Turning body between a welding robot's base and its arm. Datum: base axis, z 0 at the robot's foot, x forward.

- Base reducer: seat z 322, facing down. Motor face z 390, axis 126 out at 165°.
- Shoulder reducer: axis x 300, z 675, along y; seat y 118. Motor face y 50, axis 126 out at 240° in xz.
- Reducers: spigot 200, twelve M10 on 233; seal 85 × 8. Motors: 130 square, 215 long, spigot 110, four M8 on 145. Grease inlets M8 × 1.
- Cables pass both axes: 62 free; collar, guide and clip screw on.
- Arm buffers 60 × 40 × 38: struck faces at radius 163, 155° and −35°; M6 48 behind.
- Arm zero pin: 10 mm, 148 above the shoulder axis.
- Push a stop tooth, radius 128 to 146, top z 306, at 180°.
- Turn clear of the base's skirt, 329 across, top z 291, and of its stop cover, out to radius 159, top z 284.
- Zero notch: radius 252, z 298 to 318, at 180°.
- Eye M10.
- Peak 2,250 N m per axis. 400 yearly.

Two reducer seats at right angles must stay true under 2,250 N m, and the body turns with the arm. One aluminium casting does both without a bolted joint between them. A356 in sand suits 400 a year, and cores form the motor recess, the tub and the gear chambers.

A drum of 205 mm radius surrounds the shoulder. Its wall is 12 mm, thinning with draft towards the open rim. An 11 mm web parts the motor recess from the pocket behind it. The other motor stands upright in a tub.

Each drive's motor spigot, pinion pocket, seal seat and reducer bore are machined in the same casting, which holds the 126 mm gear centres.

The buffers lean on cast abutments, so their M6 screws only hold them in place. A dog cast in the turntable pushes the base's stop tooth. The zero notch is milled in a lug. The eye and a spare thread sit on milled spot faces under the cast skin.

The model, in CadQuery:

```python
"""Column."""

import math
import cadquery as cq

A2_AHEAD = 300
A2_HIGH = 675
A2_RANGE = (-55, 115)  # degrees from zero, where the arm stands upright
X, Y, Z = cq.Vector(1, 0, 0), cq.Vector(0, 1, 0), cq.Vector(0, 0, 1)
DRAFT = 1.5
SPOT_FACE, BLIND_SEAT = 1.5, 14  # depth of a head's seat under the cast skin, and its diameter for M5
PITCH = {4: 0.7, 5: 0.8, 6: 1, 8: 1.25, 10: 1.5}
ZERO_PIN = 10
OVERRUN = 2  # degrees from the end of an axis's range to its buffer
PORT = 8  # grease ports, for nipples DIN 71412 and plugs DIN 906


def polar(r, degrees):
    return r * math.cos(math.radians(degrees)), r * math.sin(math.radians(degrees))


def on_side(r, degrees):
    x, z = polar(r, degrees)
    return cq.Vector(x, 0, z)


def frame(at, z, x=None):
    """A place with its z axis given."""
    z = cq.Vector(z).normalized()
    x = cq.Vector(x) if x is not None else Y if abs(z.x) > 0.9 else X
    return cq.Location(cq.Plane(cq.Vector(at), x - z * x.dot(z), z))


def turn(axis, degrees):
    return cq.Location(cq.Vector(0, 0, 0), axis, degrees)


def level(z):
    return cq.Location(cq.Vector(0, 0, z))


def spot(place, x, y, z):
    return cq.Vector((place * cq.Location(cq.Vector(x, y, z))).toTuple()[0])


def way(place):
    return spot(place, 0, 0, 1) - spot(place, 0, 0, 0)


def spots(place, points):
    return [spot(place, x, y, 0) for x, y in points]


def ring(place, pcd, count, start=0):
    return spots(place, [polar(pcd / 2, start + 360 * k / count) for k in range(count)])


def run_out(d):
    """How far a tap drill goes beyond the thread."""
    return 2 * PITCH[d]


def holes(at, out, d, depth, kind, lead=0):
    """The cutters for a group of equal holes."""
    r = d / 2
    section = [(0, 0), *([(r + lead, 0), (r, -lead)] if lead else [(r, 0)]), (r, -depth)]
    if kind == "tap":
        core = r - PITCH[d] / 2
        section += [(core, -depth), (core, -depth - run_out(d))]
    section.append((0, section[-1][1]))
    cutter = cq.Workplane("XZ").polyline(section).close().revolve(360, (0, 0, 0), (0, 1, 0)).val()
    return [cutter.moved(frame(point, out)) for point in at]


def spot_faced(face, seat, d, depth, kind):
    """A thread in a cast face, under a milled seat of that diameter."""
    return [
        *holes([spot(face, 0, 0, SPOT_FACE)], way(face), seat, 2 * SPOT_FACE, "sink"),
        *holes([spot(face, 0, 0, -SPOT_FACE)], way(face), d, depth, kind),
    ]


def turned(outside):
    """The solid of revolution inside this half section."""
    section = [*outside, (0, outside[-1][1]), (0, outside[0][1])]
    return cq.Workplane("XZ").polyline(section).close().revolve(360, (0, 0, 0), (0, 1, 0))


def tangent(a, b):
    """The outward normal, in degrees, of the line that runs from circle a to circle b."""
    return math.degrees(math.atan2(b[1] - a[1], b[0] - a[0]) - math.acos((a[2] - b[2]) / math.dist(a[:2], b[:2])))


def outline(workplane, circles, inset=0):
    """A band laid anticlockwise round circles (x, y, radius); a negative radius is a hollow."""

    def on(circle, angle):
        x, y = polar(circle[2] - inset, angle)
        return circle[0] + x, circle[1] + y

    workplane = workplane.moveTo(*on(circles[0], tangent(circles[-1], circles[0])))
    for k, circle in enumerate(circles):
        after = circles[(k + 1) % len(circles)]
        come, go = tangent(circles[k - 1], circle), tangent(circle, after)
        sweep = (go - come) % 360 - (360 if circle[2] < 0 else 0)
        workplane = workplane.threePointArc(on(circle, come + sweep / 2), on(circle, go)).lineTo(*on(after, go))
    return workplane.close()


def oblong(x0, y0, x1, y1, r):
    return [(x0 + r, y0 + r, r), (x1 - r, y0 + r, r), (x1 - r, y1 - r, r), (x0 + r, y1 - r, r)]


def sector(workplane, inner, outer, middle, half):
    """The part of a ring that lies so many degrees to each side of an angle."""
    low, high = middle - half, middle + half
    return (
        workplane.moveTo(*polar(inner, low))
        .lineTo(*polar(outer, low))
        .threePointArc(polar(outer, middle), polar(outer, high))
        .lineTo(*polar(inner, high))
        .threePointArc(polar(inner, middle), polar(inner, low))
        .close()
    )


def side(y):
    """The workplane at y on which (x, z) is drawn."""
    return cq.Workplane("XZ", origin=(0, y, 0))


def drawn(profile, near, far):
    """A profile on the parting, drawn toward -y and +y with draft."""
    toward = profile.extrude(near, taper=DRAFT)
    return toward.union(profile.toPending().extrude(-far, taper=DRAFT))


MOTOR_SQUARE, MOTOR_SPIGOT, MOTOR_PCD, MOTOR_SHAFT = 130, 110, 145, 40
SPIGOT_HIGH = 3
MODULE = 2
WHEEL_TEETH = 96
PINION_TEETH = 30
CENTRES = MODULE * (WHEEL_TEETH + PINION_TEETH) / 2
FLOOR = 3
DRUM_WEB = 14
CHAMBER = 20
CASE_SEAT = 68
CASE_PILOT = 200
CASE_D = 250
CASE_PCD = 233
MAIN_SEAL = (70, 85, 8)
MOTOR_RING = (104, 3)
SQUEEZED = 0.8
SPIGOT_SEAT = SPIGOT_HIGH + SQUEEZED * MOTOR_RING[1]
PINION_END = MOTOR_SHAFT + 1
END_WASHER = 4
A1_MOTOR_FACE, A1_MOTOR_ANGLE = 390, 165
BASE_TOP = 215
SKIRT_FROM = BASE_TOP + 4
SKIRT_HIGH = 72
TRACK_TOP = 276
TRACK_AT = 180
TRACK_PAD = (101, 161)
TRACK_COVER = 8
TOOTH_R = CASE_D / 2 + 3
A1_DOG_HALF = 10
LUG_FROM, LUG_TO = 298, 318
BUFFER_LONG = 60
BUFFER_SCREW = 48

A2_MOTOR_FACE, A2_MOTOR_ANGLE, COLUMN_WALL, COLUMN_HALF = 50, 240, 10, 122
DRIVES = [
    frame((0, 0, A1_MOTOR_FACE), -Z, polar(1, A1_MOTOR_ANGLE)),
    frame((A2_AHEAD, A2_MOTOR_FACE, A2_HIGH), Y, on_side(1, A2_MOTOR_ANGLE)),
]
MOTORS = [
    frame(spot(drive, CENTRES, 0, 0), way(drive), toward)
    for drive, toward in zip(DRIVES, (-Y, on_side(1, A2_MOTOR_ANGLE - 90)))
]
DRUM_R, DRUM_BACK = 205, A2_MOTOR_FACE + CASE_SEAT
DRUM = [(-32, 345, 20), (112, 333, 20), (A2_AHEAD, A2_HIGH, DRUM_R), (-32, 524, 20)]
DRUM_RIM = cq.Plane(origin=(-45, -COLUMN_HALF + 2, 550), xDir=(1, 0.085, 0), normal=(0.085, -1, 0.06))
DRUM_SLOPE = tangent(*DRUM[2:])
TURNTABLE = [(175, 285), (175, 314), (169, 322), (160, 324), (160, 344), (155, 350), (148, 352), (148, 381), (142, A1_MOTOR_FACE - FLOOR)]
TURNTABLE_ROOM = [(167, 285), (166, 306), (151, 312), (149, 332), (135, 332), (133, A1_MOTOR_FACE - CASE_SEAT - 3)]
GREASE_ROOM = oblong(85, 352, 134, 368, 6)  # round the A1 centre wheel
TUB = [(-244, 394, 16), (-200, 382, 16), (-44, 382, 16), (-44, 540, 16), (-215, 578, -80), (-244, 482, 16)]
TUB_ROOM, TUB_WINDOW = oblong(-249, -113, -53, 113, 10), oblong(-214, 410, -72, 470, 8)
TUB_PASSAGE = frame((-60, -62, 428), X)
TUB_BACK = frame(spot(cq.Location(cq.Vector(TUB[0][0] - TUB[0][2], 0, 434)) * turn(Z, DRAFT), 0, -29, 0), -X)
LUG, LUG_SLOT = [(-228, 0, 28), (-120, -55, 20), (-100, 112, 20), (-205, 85, 28)], [(-208, 5, 14), (-196, 78, 14)]
NOTCH_PAD, NOTCH_DEEP, NOTCH_ROOT = -252, 7, 3.5
A2_CENTRE = cq.Vector(A2_AHEAD, DRUM_BACK, A2_HIGH)
A2_STOP_R, A2_DOG_HALF, A2_BUFFER_HIGH, A2_ZERO_R = 163, 8, 38, 148
# The two buffers that the dog meets. It stands upright when the axis is at zero.
A2_BUFFERS = [
    frame(A2_CENTRE, Y, on_side(1, 90 - limit - hand * (OVERRUN + A2_DOG_HALF)))
    * cq.Location(cq.Vector(A2_STOP_R, 0, 0))
    * turn(Z, 90 * hand)
    for limit, hand in zip(A2_RANGE, (-1, 1))
]
A2_BUFFER_SCREWS = [spot(place, BUFFER_SCREW, 0, 0) for place in A2_BUFFERS]
A2_ABUTMENTS = [
    [(at.x, at.z) for at in spots(place, [(BUFFER_LONG + x, hand * y) for x, y in ((0, -25), (0, 23), (50, 3), (40, -51))])]
    for place, hand in zip(A2_BUFFERS, (1, -1))
]
EYE = (
    frame(cq.Vector(A2_AHEAD, 0, A2_HIGH) + on_side(DRUM_R, DRUM_SLOPE), on_side(1, DRUM_SLOPE), Y)
    * turn(Y, DRAFT)
    * cq.Location(cq.Vector(59, 205, 0))
    * turn(Y, -DRAFT)
)
GUIDE = frame((A2_AHEAD, A2_MOTOR_FACE + FLOOR, A2_HIGH), -Y, on_side(1, 170))
GUIDE_SCREWS = [polar(52, a) for a in (-60, 150, 225)]
COLUMN_CLIP = spot(GUIDE, 0, 0, 0) + on_side(175, A2_MOTOR_ANGLE) + on_side(113, A2_MOTOR_ANGLE - 90)
TRUNK_COLLAR = frame((0, 0, A1_MOTOR_FACE - FLOOR), Z, polar(1, 55))
TRUNK_COLLAR_SCREWS = [(-49, 0), (49, 0)]
MOTOR_PAD = oblong(-MOTOR_SQUARE / 2, -MOTOR_SQUARE / 2, MOTOR_SQUARE / 2, MOTOR_SQUARE / 2, 26)


def drive_holes(drive, motor, inlet):
    out, on = way(drive), lambda x, z: [spot(drive, x, 0, z)]
    return [
        *holes(on(0, CASE_SEAT), out, CASE_PILOT, CASE_SEAT - CHAMBER, "bore", 1),  # reducer bore
        *holes(on(0, CHAMBER), out, MAIN_SEAL[1], MAIN_SEAL[2], "bore", 0.8),  # seal seat
        *holes(on(0, CHAMBER - MAIN_SEAL[2]), out, MAIN_SEAL[0] + 4, CHAMBER - MAIN_SEAL[2], "sink"),  # cable bore
        *holes(ring(drive * level(CASE_SEAT), CASE_PCD, 12, 15), out, 10, 17, "tap"),  # reducer screws
        *holes(on(CENTRES, 0), -out, MOTOR_SPIGOT, SPIGOT_SEAT, "bore"),  # motor spigot
        *holes(on(CENTRES, SPIGOT_SEAT), -out, 70, PINION_END + 2 - SPIGOT_SEAT, "sink"),  # pinion pocket
        *holes(on(CENTRES, PINION_END + 2), -out, 34, END_WASHER + 4, "sink"),  # end screw pocket
        *holes(ring(motor, MOTOR_PCD, 4, 45), -out, 8, 13, "tap"),  # motor screws
        *holes(spots(drive * level(FLOOR), [polar(80, inlet)]), -out, PORT, CHAMBER - FLOOR, "tap through"),  # grease inlet
    ]


COLUMN_HOLES = [
    *holes([(0, 0, TURNTABLE_ROOM[-1][1])], -Z, CASE_D + 6, 3, "sink"),  # A1 reducer seat
    *drive_holes(DRIVES[0], MOTORS[0], -157.5),
    *drive_holes(DRIVES[1], MOTORS[1], 160),
    *holes(A2_BUFFER_SCREWS, Y, 6, 12, "tap"),  # buffer screws
    *holes([A2_CENTRE + Z * A2_ZERO_R], Y, ZERO_PIN, CASE_SEAT - FLOOR, "ream"),  # A2 zero hole
    *spot_faced(TUB_BACK, BLIND_SEAT, 5, 9.5, "tap through"),  # spare thread
    *holes(spots(GUIDE, GUIDE_SCREWS), -Y, 4, 8, "tap"),  # guide screws
    *holes(spots(TRUNK_COLLAR, TRUNK_COLLAR_SCREWS), Z, 5, 10, "tap"),  # collar screws
    *holes([COLUMN_CLIP], -Y, 6, DRUM_WEB - FLOOR, "tap through"),  # clip post
    *spot_faced(EYE, 28, 10, 19, "tap"),  # eye thread
]


def column_skin():
    drum = drawn(outline(side(0), DRUM), COLUMN_HALF + 20, DRUM_BACK)
    drum = drum.cut(cq.Workplane(DRUM_RIM).rect(2000, 2000).extrude(300))
    drum = drum.faces("<Y").edges().fillet(4)
    tub = drawn(outline(side(0), TUB), COLUMN_HALF, COLUMN_HALF)
    tub = tub.faces("<Y or >Y").edges().fillet(5)
    lug = drawn(outline(side(0), oblong(-280, LUG_FROM, -60, LUG_TO, 6)), 140, 140)
    lug = lug.intersect(outline(cq.Workplane("XY"), LUG).extrude(LUG_TO + 1))
    bulge = [(-128, 0, 45), (*polar(CENTRES, A1_MOTOR_ANGLE), 46)]  # over the pinion
    skin = (
        turned(TURNTABLE)
        .union(drum)
        .union(tub)
        .union(lug)
        .union(outline(cq.Workplane("XY", origin=(0, 0, LUG_TO - 8)), bulge).extrude(70))
    )
    for abutment in A2_ABUTMENTS:
        skin = skin.union(side(DRUM_BACK).polyline(abutment).close().extrude(-A2_BUFFER_HIGH - 2, taper=DRAFT))
    return skin


def column_rooms():
    """The recess of the A2 motor, the tub of the A1 motor, the pocket behind the recess, and the rooms in the turntable."""
    pad = lambda motor: outline(cq.Workplane(cq.Plane(motor * level(FLOOR + 1))), MOTOR_PAD).extrude(-FLOOR - 1)
    boss = lambda place: cq.Workplane(cq.Plane(place)).circle(13).extrude(32)
    eye_boss = boss(EYE * turn(X, 180))

    rib = oblong(A2_AHEAD - 120, A2_HIGH + 158, A2_AHEAD + 120, A2_HIGH + 166, 3)  # under the crown
    recess = (
        outline(side(A2_MOTOR_FACE + FLOOR), DRUM, COLUMN_WALL + 2)
        .extrude(200)
        .faces(">Y")
        .edges()
        .fillet(6)
        .cut(turned(TURNTABLE))
        .cut(pad(MOTORS[1]))
        .cut(eye_boss)
        .cut(outline(side(A2_MOTOR_FACE + 5), rib).extrude(100))
    )

    tub = (
        outline(cq.Workplane("XY", origin=(0, 0, A1_MOTOR_FACE - FLOOR + 1)), TUB_ROOM)
        .extrude(180)
        .faces("<Z")
        .edges()
        .fillet(3)
        .cut(pad(MOTORS[0]))
        .union(cq.Workplane(cq.Plane(TUB_PASSAGE)).circle(28).extrude(24))
    )

    web = A2_MOTOR_FACE + DRUM_WEB
    pinion = spot(MOTORS[1], 0, 0, 0)
    islands = [
        side(web).moveTo(A2_AHEAD, A2_HIGH).circle(CASE_D / 2 + 4),
        side(web).moveTo(pinion.x, pinion.z).circle(45),
        side(web).center(A2_AHEAD, A2_HIGH + A2_ZERO_R - 12).slot2D(24 + 26, 26, 90),
        *[side(web).polyline(abutment).close() for abutment in A2_ABUTMENTS],
        *[side(web).moveTo(screw.x, screw.z).circle(14) for screw in A2_BUFFER_SCREWS],
    ]
    pocket = outline(side(web), DRUM, COLUMN_WALL + 2).extrude(-80)
    for island in islands:
        pocket = pocket.cut(island.extrude(-80))
    pocket = pocket.cut(turned(TURNTABLE)).cut(eye_boss)
    for screw in ring(MOTORS[1], MOTOR_PCD, 4, 45):
        pocket = pocket.cut(boss(frame(screw + Y * 24, -Y)))
    pocket = pocket.cut(cq.Workplane("XY").box(56, 400, 190).translate((-52, 0, 470)))

    grease = outline(cq.Workplane("XZ"), GREASE_ROOM).revolve(360, (0, 0, 0), (0, 1, 0))

    turntable = turned(TURNTABLE_ROOM)
    for r, z in ((TRACK_PAD[1], TRACK_TOP + TRACK_COVER), (TURNTABLE[0][0], SKIRT_FROM + SKIRT_HIGH)):  # the dog of A1, over cover and skirt
        dog = sector(cq.Workplane("XY", origin=(0, 0, z + 3)), TOOTH_R + 2, r - 1, TRACK_AT, A1_DOG_HALF)
        turntable = turntable.cut(dog.extrude(50))
    return recess, tub, pocket, turntable, grease


def notch():
    """What is milled off the lug's tip."""
    plan = [(NOTCH_PAD + x, y) for x, y in ((NOTCH_DEEP, 0), (0, NOTCH_DEEP), (0, 22), (-12, 22), (-12, -22), (0, -22), (0, -NOTCH_DEEP))]
    return (
        cq.Workplane("XY")
        .polyline(plan)
        .close()
        .extrude(LUG_TO + 1)
        .edges("|Z")
        .filter(lambda edge: abs(abs(edge.Center().y) - NOTCH_DEEP) > 0.01)
        .fillet(NOTCH_ROOT)
    )


column = column_skin()
for room in column_rooms():
    column = column.cut(room)
column = (
    column.cut(outline(side(-COLUMN_HALF), TUB_WINDOW).extrude(-12))
    .cut(outline(cq.Workplane("XY"), LUG_SLOT).extrude(LUG_TO + 1))
    .cut(notch())
    .cut(cq.Workplane("XY").newObject(COLUMN_HOLES))
)

result = column
```
